Three cross-bearers, 300 a year, carry the lift-off aluminium lid of a vehicle's load deck, and the least supported one has to take 1,000 N in its middle while resting only on two steel rails. From the bearer's middle, the rails are centred at ±235 mm, are 40 mm wide and have M6 threads on their centre lines; the lid lies 20 mm above them and is screwed down with M6 at ±200 mm; and the aluminium deck rim, to which the bearer must be joined, has its inner faces at ±270 mm. One bearer also supports the edge of a fixed panel that ends 14 mm to one side of its centre line, with a thick plate 29 mm away on that side; the hall is dry.

Rails and lid fix the height at 20 mm. A 40 × 20 × 3 mm box section in 6063-T6 fills it, welds to the aluminium rim, and is simply sawn to 540 mm. The 40 mm width leaves 6 mm under the fixed panel's edge, the rest under the lid, and 9 mm to the thick plate.

With 1,000 N in the middle of 470 mm, the moment is 117,500 N·mm. The section has 1,780 mm³, so the stress is 66 MPa, against about 170 that the alloy bears. The welds soften the metal only near the ends, out to the rails, where there is hardly any bending.

The rail screws pass 15 mm holes in the upper wall and clamp the lower wall alone, so tightening can't crush the box. At ±200 mm the upper wall has 9 mm holes for rivet nuts, which take the lid's screws.

The model, in CadQuery:

```python
"""Deck bearer. Along z about its middle, with its top toward +y. The deck's screws pass the upper wall, and clamp the lower one alone."""

import cadquery as cq

HALF_W = 300
SHELL_TOP = 675
DECK_TOP = 700
DECK_RIM_W = 30
DECK_WALL = 3
DECK_T = 5
BEARER_W = 40
BEARER_H = DECK_TOP - DECK_T - SHELL_TOP
LID_SCREW_Y = (-200, 200)
POST_Y = 235
ACCESS_D = 15
FREE = {2: 2.4, 3: 3.4, 4: 4.5, 5: 5.5, 6: 6.6, 8: 9, 10: 11}
RIVET_NUT_D = 9
SIDES = (-1, 1)


def holes(spots, d, depth):
    """Rods about spots on SIDE, to cut holes with."""
    return cq.Workplane(SIDE).pushPoints(spots).circle(d / 2).extrude(depth)


SIDE = "XZ"  # u = x, v = z; its normal points to -y, toward the bearer's underside
DECK_W = HALF_W - DECK_RIM_W

bore = (
    cq.Workplane("XY")
    .box(BEARER_W - 2 * DECK_WALL, BEARER_H - 2 * DECK_WALL, 2 * DECK_W)
    .edges("|Z")
    .fillet(1)
)

result = (
    cq.Workplane("XY")
    .box(BEARER_W, BEARER_H, 2 * DECK_W)
    .edges("|Z")
    .fillet(DECK_WALL + 1)
    .cut(bore)
    .cut(holes([(0, side * POST_Y) for side in SIDES], FREE[6], BEARER_H))
    .cut(holes([(0, side * POST_Y) for side in SIDES], ACCESS_D, -BEARER_H))
    .cut(holes([(0, z) for z in LID_SCREW_Y], RIVET_NUT_D, -BEARER_H))
)
```
